Hoses join the clear acrylic water chambers of a heart test loop through fittings like this, four to a loop and 60 a year. The chamber is a tube of 90 mm outside diameter with a 5 mm wall, and has a 20 mm radial hole. The hose has 15.9 mm bore, is up to 25.4 mm outside, and is held by a band clamp 8 mm wide centred 5 mm from where the hose stops. Water at up to 27 kPa pulses inside, and hoses are pushed on and pulled off by hand. The joint to the chamber is permanent and must not leak.

Hoses are forced on by hand, and a thin acrylic barb would crack easily. Copolyester is tougher, is clear enough to show trapped air, and can be cemented to acrylic. It is turned from bar in one piece.

The spigot is 19.9 mm in diameter, which leaves a 0.05 mm cement gap in the hole, and has a lead-in. It is 7 mm long because the wall is curved: at the sides of the hole the inner surface lies 6.3 mm below the tube's crown, and a 5 mm spigot would not reach it. A 26 mm collar stops it on the outside and holds a fillet of cement where the round wall falls away.

The collar is 9 mm long. A 17 mm barb with two 16.9 mm ridges follows, and a 13 mm bore runs straight through.

The model, in build123d:

```python
"""Chamber barb."""

from build123d import *

BOND = 0.05  # bond line
TUBE_BORE = 15.9
BORE = 13  # through every fitting
BARB_CREST, BARB_TIP, BARB_PITCH, BARB_BACK, BARB_ROOT = 16.9, 15, 6, 1, 0.8  # for 5/8 in hose
SHORT_BARB = 17
PORT_HOLE, PORT_SPIGOT, PORT_COLLAR_D, PORT_COLLAR = 20, 7, 26, 9


def barb_profile(shoulder, length, way=1):
    """A hose barb that points from its shoulder along way, with two ridges."""
    stem, crest = TUBE_BORE / 2, BARB_CREST / 2
    ridge = length - BARB_PITCH + BARB_BACK
    points = [(stem + BARB_ROOT, 0), (stem, BARB_ROOT), (stem, ridge - BARB_PITCH - BARB_BACK), (crest, ridge - BARB_PITCH), (stem, ridge - BARB_BACK), (crest, ridge), (BARB_TIP / 2, length)]
    return [(r, shoulder + way * z) for r, z in points][::way]


def spigot_profile(shoulder, length, d, way=-1):
    """A plain spigot with a lead-in."""
    return [(r, shoulder + way * z) for r, z in ((d / 2, 0), (d / 2, length - 0.8), (d / 2 - 0.5, length))][::way]


def straight_bore(outside):
    return [(BORE / 2, outside[0][1]), (BORE / 2, outside[-1][1])]


def turned(outside, inside=None):
    inside = inside or [(0, outside[0][1]), (0, outside[-1][1])]
    with BuildPart() as piece:
        with BuildSketch(Plane.XZ):
            Polygon(*outside, *inside[::-1], align=None)
        revolve()
    return piece.part


def chamber_barb_profile():
    outside = [*port_profile(), *barb_profile(PORT_COLLAR, SHORT_BARB)]
    return outside, straight_bore(outside)


def port_profile():
    """What is cemented in a chamber's hole, up to the face of its collar."""
    return [*spigot_profile(0, PORT_SPIGOT, PORT_HOLE - 2 * BOND), (PORT_COLLAR_D / 2, 0), (PORT_COLLAR_D / 2, PORT_COLLAR)]


result = turned(*chamber_barb_profile())
```
